Carry daylight from a dot in a planter's front window to a light sensor on a circuit board. Take the board's face as zero and measure along the axis of a square tunnel that stands over it.

The tunnel belongs to a black plastic holder. It runs from 1.1 to 6.0 mm and narrows from 2.7 mm square at its mouth to 2.5 mm. The rim round the mouth is 1 mm wide. The sensor is under 1 mm tall and sits on the axis. The dot's flat back, 3.6 mm in diameter, is centred 11.4 mm from the board and 1.2 mm above the axis, and is tilted 18° from square to it, with its upper edge farther from the board. Dot and guide are assembled separately, so they must not touch. There is no load beyond the part's own weight; it must not slide down onto the sensor. Quantity: 60,000 a year.

The dot is off the axis and tilted, so a straight rod would face it badly. The guide is a clear polycarbonate bar, 2.4 mm square in the tunnel, that bends upward beyond the mouth. Its nose is 3 mm high, parallel to the dot's back and 0.6 mm away from it.

The inner end stops 1.1 mm above the board, clear of the sensor, and has 0.3 mm chamfers to find the tunnel. A lug of 1.2 mm rests on the tunnel's mouth and sets the depth. It is also the place for a drop of glue, away from the faces that carry light.

The part has one constant thickness, so a polished two-part mould split in the middle plane forms it without a slide. Without draft, the walls that lie along the mould's opening would scuff their polish as the part is pushed out, so they lean 1° each way from the split. The sizes above are those at the split; the draft takes 0.02 mm off each wall at the flat sides.

CAD program (build123d, mm):

```python
"""Light guide.

The origin is the middle of the front of the planter's screen. The sketch's Y runs along the tunnel's axis,
away from the board, and its X runs upward: the board's face lies at Y = -5 and the axis at X = -20.6.
UPPER describes the planter's upper shell, from whose front the dot's place is worked out.
"""

import math
from build123d import *

SEAM = 39
UPPER = ((SEAM, 50, -51, 63, 0, 2.9, 2.6), (58, 49.6, -50.6, 62.6, 0, 2.9, 2.6), (76, 48.6, -47.1, 61.2, 1, 2.9, 2.6),
         (84, 44.7, -40.1, 59, 3, 2.7, 2.5), (90, 38.4, -34.9, 52, 5, 2.4, 2.3), (92, 33.3, -27.5, 40, 6, 2.1, 2.1))
DOT_Z = 48
DOT_FLANGE_T = 1
DOT_L = 1.4
SCREEN_Y, SCREEN_Z, SCREEN_LEAN = -36, 64.5, 18  # the middle of the screen's front, and its lean in degrees
TUNNEL_V = -20.6
TUNNEL_W = 1
LIGHT_GUIDE = 2.4
LIGHT_NOSE = 3
LIGHT_GAP = 0.6
LIGHT_END = -3.9
LIGHT_LUG = 1.2
DRAFT = 1  # degrees, each way from the mould's split, which lies in the sketch's plane
FACE = Plane((0, SCREEN_Y, SCREEN_Z), (1, 0, 0), (0, -math.cos(math.radians(SCREEN_LEAN)), math.sin(math.radians(SCREEN_LEAN))))


def row_at(rows, t):
    """The outline's sizes at t, from 0 at the seam to 1 at the top or base."""
    while len(rows) > 1:
        rows = [[a + (b - a) * t for a, b in zip(p, q)] for p, q in zip(rows, rows[1:])]
    return rows[0]


def on_face(x, z):
    """The point of the upper front that lies at x and z."""
    low, high = 0, 1
    for _ in range(40):
        t = (low + high) / 2
        low, high = (t, high) if row_at(UPPER, t)[0] < z else (low, t)
    _, half, front, _, widest, full, _ = row_at(UPPER, t)
    return Vector(x, widest + (front - widest) * (1 - abs(x / half) ** full) ** (1 / full), z)


DOT_SEAT = on_face(0, DOT_Z).Y + DOT_L

low, high = TUNNEL_V - LIGHT_GUIDE / 2, TUNNEL_V + LIGHT_GUIDE / 2
nose = [FACE.to_local_coords(Vector(0, DOT_SEAT + DOT_FLANGE_T + LIGHT_GAP, DOT_Z + side * LIGHT_NOSE / 2)) for side in (1, -1)]
with BuildPart() as guide:
    with BuildSketch() as outline:
        Polygon((low, LIGHT_END), (high, LIGHT_END), (high, TUNNEL_W), *[(p.Y, p.Z) for p in nose], (low, TUNNEL_W + LIGHT_LUG),
                (low - LIGHT_LUG, TUNNEL_W + LIGHT_LUG), (low - LIGHT_LUG, TUNNEL_W), (low, TUNNEL_W), align=None)
        chamfer(outline.vertices().group_by(Axis.Y)[0], 0.3)
    extrude(amount=LIGHT_GUIDE / 2, both=True, taper=DRAFT)

result = guide.part
```
